Lead note for the middle finger's first segment in a cord-closed artificial hand. Take the knuckle axis as zero, with the second joint 38 mm ahead.

At the knuckle the palm has a fork 10.6 mm wide, with open round seats of 8.7 mm diameter that go 1.5 mm deeper on each side. The fingertip piece has the same at the second joint, but 8.6 mm wide.

The joints bend from 6 to 81° and from 12 to 77°. Both forks have a ledge, level with the axis, on which this segment must stop when the hand is open. The palm's begins 10.4 mm behind the knuckle axis, and the fingertip's 9.1 mm ahead of the second.

A rubbery bar, 4.5 × 1.5 mm, runs along each axis and is glued in the fork. This segment has to twist it. A 0.8 mm cord comes from the palm 5.8 mm below the knuckle axis and leaves for the fingertip 5 mm below the second. It pulls with up to 65 N.

Worst push: 25 N backward, 35 mm past the second joint. Quantity: 50 a year.

The rubbery bars are too soft to locate a finger, so the segment carries its loads on its own stubs. Each end is a tongue, 10 mm wide at the knuckle and 8 mm at the second joint. Stubs of 8.4 mm diameter stand out 1.5 mm on each side and turn in the seats.

The tongue grips its bar only over the middle 2 mm. Round holes of 5.2 mm on either side let the rest twist.

A tail on each tongue meets the fork's ledge. At the knuckle, 25 N × 73 mm ÷ 12 mm is 152 N, or 5 MPa on 3.1 × 10 mm. The second joint's smaller tail sees about 6 MPa.

The cord runs through a straight 2.4 mm channel and then in a groove round each joint. The segment is PETG, printed on its side, so that the backward push bends it along the layers.

The part in CadQuery (millimetres):

```python
"""Middle base."""

import math
from itertools import accumulate
import cadquery as cq

GLUE = 0.1  # the rubbery bar's play in its slot, both sides together
PULLED = 0.2
CORD_HOLE = 2.4
CORD_GROOVE = 2.6
HINGE_W = 4.5
HINGE_T = 1.5
SLOT_W, SLOT_T, SLOT_FLARE, HINGE_WEB, HINGE_RELIEF = HINGE_W + GLUE, HINGE_T + GLUE, 0.3, 2, 5.2  # glue is wicked into the cheeks from both ends
HINGE_PRELOAD = 23  # twisted this far at the open stop; in a fist the shear is 43% at the knuckles, 47% at the middle joints and up to 53% in the little finger
TRUNNION_D = 8.4
TRUNNION_L = 1.5
KNUCKLE_R, KNUCKLE_TAIL, KNUCKLE_TONGUE = 10, 3.5, 10
MIDDLE_R, MIDDLE_TAIL, MIDDLE_TONGUE = 8.7, 2.3, 8
JOINT_GAP = 0.4
LEDGE_ANGLE = 178
FINGER_FULLNESS = 2.4
BASE_ROWS = [(0, -15, 9, -8, 9.8), (0, 0, 9.8, -9.5, 10.2), (0.55, 0, 9, -8.7, 8.8), (1, 0, 9, -8.3, 8.9), (1, 12.5, 8.4, -8.3, 6)]
DIGIT = dict(bend=(21, 25), swing=(75, 65), base=38)


def sin(angle):
    return math.sin(math.radians(angle))


def cos(angle):
    return math.cos(math.radians(angle))


def polar(radius, angle):
    return cq.Vector(radius * cos(angle), radius * sin(angle), 0)


def fan(plane, radius, start, end):
    return (
        cq.Workplane(plane)
        .polyline([(0, 0), polar(radius, start)])
        .threePointArc(polar(radius, (start + end) / 2), polar(radius, end))
        .close()
    )


def swept(plane, radius, start, end, reach):
    """All that a limb of this radius covers while it swings about the origin."""
    first, last, middle = polar(radius, start - 90), polar(radius, end + 90), (start + end) / 2
    return (
        cq.Workplane(plane)
        .polyline([first, first + polar(reach, start), polar(1.3 * reach, middle), last + polar(reach, end), last])
        .threePointArc(polar(radius, middle + 180), first)
        .close()
    )


def faired(rows, count):
    """Rows of sizes at even steps, on curves that pass through the given rows and never overshoot them."""
    steps = [math.hypot(b[0] - a[0], max(abs(v - u) for u, v in zip(a[1:], b[1:]))) for a, b in zip(rows, rows[1:])]
    rates = [[(v - u) / h for u, v in zip(a, b)] for a, b, h in zip(rows, rows[1:], steps)]
    slopes = [rates[0], *([2 * p * q / (p + q) if p * q > 0 else 0 for p, q in zip(a, b)] for a, b in zip(rates, rates[1:])), rates[-1]]
    starts, out = [0, *accumulate(steps)], []
    for i in range(count):
        run = i * starts[-1] / (count - 1)
        k = max(n for n in range(len(steps)) if starts[n] <= run)
        t, h = (run - starts[k]) / steps[k], steps[k]
        out.append([(1 + 2 * t) * (1 - t) ** 2 * a + t * (1 - t) ** 2 * h * p + t * t * (3 - 2 * t) * b + t * t * (t - 1) * h * q for a, b, p, q in zip(rows[k], rows[k + 1], slopes[k], slopes[k + 1])])
    return out


def skin(rings, count):
    """A smooth solid through closed rings of points, each at its height along X."""
    sections = []
    for height, *sizes in faired([[h, *(v for point in ring for v in point)] for h, ring in rings], count):
        points = [cq.Vector(height, u, v) for u, v in zip(sizes[::2], sizes[1::2])]
        edge = cq.Edge.makeSpline(points, periodic=True, parameters=list(range(len(points) + 1)))
        sections.append(cq.Wire.assembleEdges([edge]))
    return cq.Workplane(obj=cq.Solid.makeLoft(sections))


def sculpted(rows, count):
    """A skin through ovals: height, limits across, limits up, and fullness (2 is an ellipse)."""
    rings = []
    for height, u0, u1, v0, v1, full in rows:
        turns = [(k + 0.5) * 22.5 for k in range(16)]
        unit = [polar((abs(cos(a)) ** full + abs(sin(a)) ** full) ** (-1 / full), a) for a in turns]
        rings.append((height, [((u0 + u1) / 2 + p.x * (u1 - u0) / 2, (v0 + v1) / 2 + p.y * (v1 - v0) / 2) for p in unit]))
    return skin(rings, count)


def facing_back(x):
    return cq.Plane(origin=(x, 0, 0), xDir=(-1, 0, 0), normal=(0, 1, 0))


def joint_sizes(joint):
    """Radius, radius of the tongue's tail, tongue width, and the bend as it stands, open and shut."""
    r, tail, tongue = ((KNUCKLE_R, KNUCKLE_TAIL, KNUCKLE_TONGUE), (MIDDLE_R, MIDDLE_TAIL, MIDDLE_TONGUE))[joint]
    bend, swing = DIGIT["bend"][joint], DIGIT["swing"][joint]
    return r, r + tail, tongue, bend, bend - PULLED * swing, bend + (1 - PULLED) * swing


def hinge_twist(joint):
    return HINGE_PRELOAD + PULLED * DIGIT["swing"][joint]


def hinge_slot(plane, angle, stations):
    """A bar's slot along a joint's axis. Stations: the height above the plane, and whether the slot flares there to lead the bar's nose in."""
    side = [(height, SLOT_T / 2 + flared * SLOT_FLARE) for height, flared in stations]
    across = cq.Plane(origin=plane.origin, xDir=plane.zDir, normal=plane.xDir * cos(angle) + plane.yDir * sin(angle))
    return (
        cq.Workplane(across)
        .polyline([*side, *((height, -half) for height, half in reversed(side))])
        .close()
        .extrude(SLOT_W / 2, both=True)
    )


def tongue_cuts(joint, plane):
    """What turns the end of a base segment into a tongue. Its tail meets a ledge in the fork when the hand is open."""
    r, tail, tongue, bend, opened, shut = joint_sizes(joint)
    stub, web = tongue / 2 + TRUNNION_L, HINGE_WEB / 2
    beyond = (
        cq.Workplane(plane)
        .center(-tail, 0)
        .rect(2 * tail, 4 * tail)
        .extrude(20, both=True)
        .cut(cq.Workplane(plane).circle(r).extrude(25, both=True))
        .cut(fan(plane, tail, 80, LEDGE_ANGLE + opened).extrude(25, both=True))
    )
    # the cord's way round the joint
    groove = (
        cq.Workplane(plane)
        .center(1 - 0.5 * r, -0.85 * r)
        .rect(3 * r, r)
        .extrude(CORD_GROOVE / 2, both=True)
        .cut(cq.Workplane(plane).circle(0.55 * r).extrude(CORD_GROOVE, both=True))
    )
    cheeks = (
        swept(plane, r + JOINT_GAP, min(170, 180 + opened), 180 + shut, 2.5 * r)
        .extrude(20, both=True)
        .cut(cq.Workplane(plane).rect(200, 200).extrude(tongue / 2, both=True))
        .cut(cq.Workplane(plane).circle(TRUNNION_D / 2).extrude(stub, both=True))
    )
    cuts = [beyond, groove, cheeks]
    for side in (-1, 1):  # the bar twists freely in these
        cuts.append(cq.Workplane(plane).workplane(offset=side * web).circle(HINGE_RELIEF / 2).extrude(side * (tongue - web)))
    cuts.append(hinge_slot(plane, 90 + bend - hinge_twist(joint), [(-web, True), (SLOT_FLARE - web, False), (web - SLOT_FLARE, False), (web, True)]))
    return cuts


def cord_mouth(joint, side):
    """Where the cord enters a segment, seen from the joint: ahead of it (1) or behind it (-1)."""
    r = joint_sizes(joint)[0]
    return cq.Vector(side * (r + 1), 0, -0.58 * r)


def make_middle_base():
    length, drop = DIGIT["base"], 0.2 * DIGIT["bend"][0]
    rows = [(share * length + past, -w, w, low, high - drop * (past < 0), FINGER_FULLNESS) for share, past, w, low, high in BASE_ROWS]
    segment = sculpted(rows, count=9)
    for cut in tongue_cuts(0, cq.Plane.named("XZ")) + tongue_cuts(1, facing_back(length)):
        segment = segment.cut(cut)
    start, end = cord_mouth(0, 1), cord_mouth(1, -1) + cq.Vector(length, 0, 0)
    run = (end - start).normalized()
    cord = (
        cq.Workplane(cq.Plane(origin=start - run, xDir=(0, 1, 0), normal=run))
        .circle(CORD_HOLE / 2)
        .extrude((end - start).Length + 2)
    )
    return segment.cut(cord)


result = make_middle_base()
```
